A camera mast on a robot has an energy chain hanging in a loop behind it. Design the piece that holds the chain's fixed end.

Looking down on the mast, its centre is the datum, x to the right and y forward. The mast is a square aluminium tube, 63.5 mm wide with 4.8 mm corners, so its rear face is at y = −31.75. The chain's end hangs at x = −44, y = −50, and takes two M6 screws at x = −52 and −36. It hangs from a level 25 mm below the mast's top collar.

The chain's moving run is 26 mm thick and passes at about x = 23, y = −50; keep clear of it. Allow for a 100 N pull if the chain snags. It stands outdoors in rain. 40 a year.

This is a flat plate, 62 × 36 mm and 6.35 mm thick, laser-cut from 6061-T6 and welded to the mast's rear face. A bent angle with its own screws would add holes in the mast for no gain at this load.

The plate reaches from x = −62 to 0. Its right end stops at the mast's centre line, which leaves 10 mm to the moving run. About 27 mm of its front edge lies on the flat of the tube and takes the weld.

A 100 N snag acts 18 mm behind that edge: 1.8 N m on a section of 27 × 6.35 mm is about 10 MPa. The chain also hangs 30 mm to the side of the weld's middle, which adds about 10 MPa of shear. Both are low enough for aluminium softened by welding.

Two 6.6 mm holes take the chain's screws. All corners but the one on the mast's rear face are rounded to 5 mm.

CAD program (OpenSCAD, mm):

```openscad
// Chain bracket. Carries the fixed end of the mast's energy chain.

$fn = 96;

T6 = 6.35;
CLEAR_6 = 6.6;
MAST_W = 63.5;
CHAIN_END = [-44, -50];  // x and y from the mast's axis; z = 0 is the plate's underside
MARGIN = 18;             // from the chain's end to the plate's outer edges
CORNER_R = 5;
HOLE_X = 8;              // each hole's distance from the chain's end
eps = 0.01;

x = CHAIN_END[0];
y = CHAIN_END[1];

module outline() {
    left = x - MARGIN + CORNER_R;
    front = y - MARGIN + CORNER_R;
    back = -MAST_W / 2 - CORNER_R;

    hull() {
        for (p = [[left, front], [-CORNER_R, front], [left, back]])
            translate(p) circle(r = CORNER_R);
        // the corner at the mast stays square
        translate([-CORNER_R, back]) square(CORNER_R);
    }
}

difference() {
    linear_extrude(height = T6) outline();
    for (side = [-1, 1])
        translate([x + side * HOLE_X, y, -eps])
            cylinder(d = CLEAR_6, h = T6 + 2 * eps);
}
```
